In a toy's battery bay, this piece presses on the flat minus end of an AA cell and carries up to 0.6 A to a lead. A child clips it from above over a plastic end wall. From the wall's top edge and inner face: the wall is 1.2 mm thick at the top and 1.46 mm at 6 mm down, between two ribs 7.4 mm apart on its outer side. The cell's axis lies 15 mm below the top, and its end stands 3.2 to 4.5 mm from the inner face, depending on the make. Cells swing in from below, past two stops 8.2 mm apart. Outside, above the wall, it must offer either a push-on receptacle for a 2.8 × 0.3 mm blade or a soldered 0.5 mm wire its connection. Between 1.5 and 4.5 N of pressure is wanted on any cell; 40,000 a year.

Spring, clip and terminal can all be one strip, so it is stamped from 0.3 mm phosphor bronze, which conducts, springs and solders.

The strip folds over the wall as a hairpin with 1.2 mm between its legs. It grips the thicker foot of the wall, and a barb on each edge of the outer leg bites into the ribs, so pulling off a receptacle does not lift the contact.

The inner leaf is 7 mm wide and meets the cell about 15 mm below the fold. Its stiffness is 3 × 110,000 × 0.0158 / 15³ = 1.5 N/mm, so the 1.3 mm spread in cell ends changes the pressure by only about 2 N. At 4 N the root sees 60 / 0.105 = 570 MPa, which calls for hard-rolled strip. The leaf's tip bends back toward the wall, so a cell coming from below, minus end first, slides past.

The model shows the leaf free, as it is stamped. With a bend of only 14° at its root it would stand 3.6 mm from the wall's inner face, miss the shortest cell by 0.9 mm and press the longest with only 0.4 × 1.5 = 0.6 N. The bend is therefore 23°: the free leaf stands 5.7 mm from the wall, and presses with 1.2 × 1.5 = 1.8 N on the shortest cell and 2.5 × 1.5 = 3.8 N on the longest. Its tip ends 3.9 mm from the wall, where a long cell put in plus end first would catch under it and bend the leaf, so the toy's instructions must say minus end first.

The outer leg folds up again into a free 2.8 mm blade, 6.5 mm long, with a 1.2 mm hole for the soldered wire.

The model, in build123d:

```python
"""Cell contact. The leaf for a cell's minus end, drawn free, as it is stamped.
X points up and Z toward the cell; the wall's top edge is at X = 6, its inner face at Z = 1.5."""

from math import cos, radians, sin
from build123d import *

STRIP_T, STRIP_R = 0.3, 0.6
CELL_CONTACT_RUN, CELL_CONTACT_W = (6, 180, 1.5, -23, 13.5, 44, 4.8), 7  # the 23 degrees at the leaf's root give 1.8 N on the shortest cell, 3.8 N on the longest
TAG_RUN, TAG_HOLE_AT = (0.5, -180, 15.2), 1.8  # each contact's outer leg folds back up, and ends in a blade that stands free above the wall
SOLDER_HOLE = 1.2
TOOTH = [(3, 0), (4.6, 0.5), (4.6, 0)]
BLADE_W = 2.8
BLADE_L = 6.5
BLADE_TIP = 0.6


def polar(radius, angle):
    return radius * cos(radians(angle)), radius * sin(radians(angle))


def outline(points, radius=0):
    """A closed polygon, with rounded corners if a radius is given."""
    with BuildSketch(mode=Mode.PRIVATE) as sketch:
        with BuildLine():
            FilletPolyline(*points, radius=radius, close=True) if radius else Polyline(*points, close=True)
        make_face()
    return sketch.sketch


def bent_strip(run, width, t=STRIP_T, radius=STRIP_R):
    """A strip that starts along +X with its underside at Z = 0; a positive angle folds it up."""
    at, heading = Vector(0, 0), 0
    with BuildPart(mode=Mode.PRIVATE) as strip:
        with BuildSketch(Plane.XZ):
            with BuildLine():
                Line(at, at + Vector(0, t))
                for k, size in enumerate(run):
                    up = Vector(polar(1, heading + 90))
                    if k % 2 == 0:
                        step = Vector(polar(size, heading))
                        Line(at, at + step)
                        Line(at + up * t, at + up * t + step)
                        at += step
                    else:
                        reach = radius + t if size > 0 else -radius
                        centre = at + up * reach
                        for r in (reach, reach - t):
                            ThreePointArc(*(centre - Vector(polar(r, heading + 90 + size * share)) for share in (0, 0.5, 1)))
                        heading += size
                        at = centre - Vector(polar(reach, heading + 90))
                Line(at, at + Vector(polar(t, heading + 90)))
            make_face()
        extrude(amount=width / 2, both=True)
    return strip.part


def blade_outline():
    """A DIN 46244 blade, from its chamfered tip back."""
    half = [(BLADE_L, BLADE_W / 2), (BLADE_TIP, BLADE_W / 2), (0, BLADE_W / 2 - BLADE_TIP)]
    return [*half, *((x, -y) for x, y in reversed(half))]


run = CELL_CONTACT_RUN

tip, layer = TAG_RUN[2] - TAG_RUN[0], -STRIP_T - 2 * STRIP_R
with BuildPart() as contact:
    add([bent_strip(run, CELL_CONTACT_W), bent_strip(TAG_RUN, CELL_CONTACT_W).mirror(Plane.YZ)])
    for side in (1, -1):
        extrude(outline([(x, side * (CELL_CONTACT_W / 2 + y)) for x, y in TOOTH]), amount=STRIP_T, dir=(0, 0, 1))
    with BuildSketch(Plane.XY.offset(layer)):
        with Locations((tip - BLADE_L, 0)):
            Rectangle(BLADE_L + 1, CELL_CONTACT_W + 1, align=(Align.MIN, Align.CENTER))
        add(outline([(tip - x, y) for x, y in blade_outline()]), mode=Mode.SUBTRACT)
        with Locations((tip - TAG_HOLE_AT, 0)):
            Circle(SOLDER_HOLE / 2)
    extrude(amount=2 * STRIP_T, both=True, mode=Mode.SUBTRACT)

result = contact.part
```
